- **What it does:** closes the lower end of an upright belt slide, anchors the belt's tensioner and carries the lower stop.
- **Datum:** the slide body's end face, its centreline, and its back (height 0).
- **Body:** a channel 104 mm wide outside and 90 mm inside, floor 6 mm, lips 24 mm high. M3 threads in its end at ±48.5 mm, height 10.
- **Tensioner:** two M4 screws at ±5.5 mm, height 17, pull upward from this part with 440 N together.
- **Stop:** a buffer with an M4 x 15 stud on an 8 mm sleeve, inside the slide at +30.5 mm, height 24.5. An overrun pushes it down with 275 N.
- **Front cover:** 86 mm wide, its back at height 33, with two M3 screws at ±16 mm, 3.5 mm below the body's end.
- **Room:** the moving head passes in front at height 38.
- **Quantity:** 300 a year.

Two loads act in opposite directions. The tensioner presses the plate against the body, while the stop tries to push it off.

I mill it from 6061-T6, 8 mm thick. That takes the 7 mm of buffer stud left below the sleeve, and leaves at least 2 mm of metal on either side of the cover's M3 threads, which enter the plate's edge.

Taken as a strip across the 90 mm channel, the plate sees 220 N × 39.5 mm = 8,700 N mm from the jacks, about 29 MPa. On an overrun the plate tips about its back edge: 275 × 24.5 / 10 = 674 N, of which the nearer M3 screw takes about 550 N. A stainless M3 carries roughly 2 kN.

The outline is 106 mm wide, 1 mm over the body on each side, and tapers above height 24 to meet the 86 mm cover. The body screws are countersunk.

The part in CadQuery (millimetres):

```python
"""Z bottom plate, drawn with the slide on its back: x runs up the slide from the body's end face, y across from its centreline, z is the height from its back."""

import cadquery as cq

PITCH = {3: 0.5, 4: 0.7, 5: 0.8, 6: 1, 8: 1.25, 10: 1.5, 12: 1}  # metric coarse; M12 x 1 on panel fittings
CLEAR = {3: 3.4, 4: 4.5, 5: 5.5, 6: 6.6, 8: 9}  # ISO 273 medium
SUNK_HEAD = {3: (6.72, 2), 4: (8.96, 2.5), 5: (11.2, 3)}  # ISO 10642: head, key
COVER_W = 86
COVER_UNDER = 33
BODY_W = 104
GUARD_H = 24  # height of the slide body's lips, which keep fingers from the belt
BODY_PORTS = [(-48.5, 10), (48.5, 10)]
JACKS = [(-5.5, 17), (5.5, 17)]
BUFFER_AT = (30.5, 24.5)
Z_END_T = 8
Z_COVER_SCREW_Y, Z_COVER_SCREW_IN = 16, 3.5

half = [(BODY_W / 2 + 1, 0), (BODY_W / 2 + 1, GUARD_H), (COVER_W / 2, COVER_UNDER)]
cover_screws = [(-Z_COVER_SCREW_IN, -Z_COVER_SCREW_Y), (-Z_COVER_SCREW_IN, Z_COVER_SCREW_Y)]

plate = (
    cq.Workplane("YZ", origin=(-Z_END_T, 0, 0))
    .polyline(half + [(-y, z) for y, z in half[::-1]])
    .close()
    .extrude(Z_END_T)
    .edges("|X")
    .filter(lambda e: abs(e.Center().z - GUARD_H) < 0.01)
    .fillet(3)
    .edges("|X and <Z")
    .fillet(1)
)

plate = (
    plate.faces("<X")
    .workplane(origin=(0, 0, 0))
    .pushPoints(BODY_PORTS)
    .cskHole(CLEAR[3], SUNK_HEAD[3][0], 90)
)

# blind M3 threads for the cover screws
plate = (
    plate.faces(">Z")
    .workplane(origin=(0, 0, 0))
    .pushPoints(cover_screws)
    .hole(3, 8)
    .faces(">Z")
    .workplane(origin=(0, 0, 0))
    .pushPoints(cover_screws)
    .hole(3 - PITCH[3], 8 + 2.5 * PITCH[3])
)

plate = (
    plate.faces(">X")
    .workplane(origin=(0, 0, 0))
    .pushPoints(JACKS)
    .hole(CLEAR[4])
    .faces(">X")
    .workplane(origin=(0, 0, 0))
    .pushPoints([BUFFER_AT])
    .hole(4)
)

result = plate
```
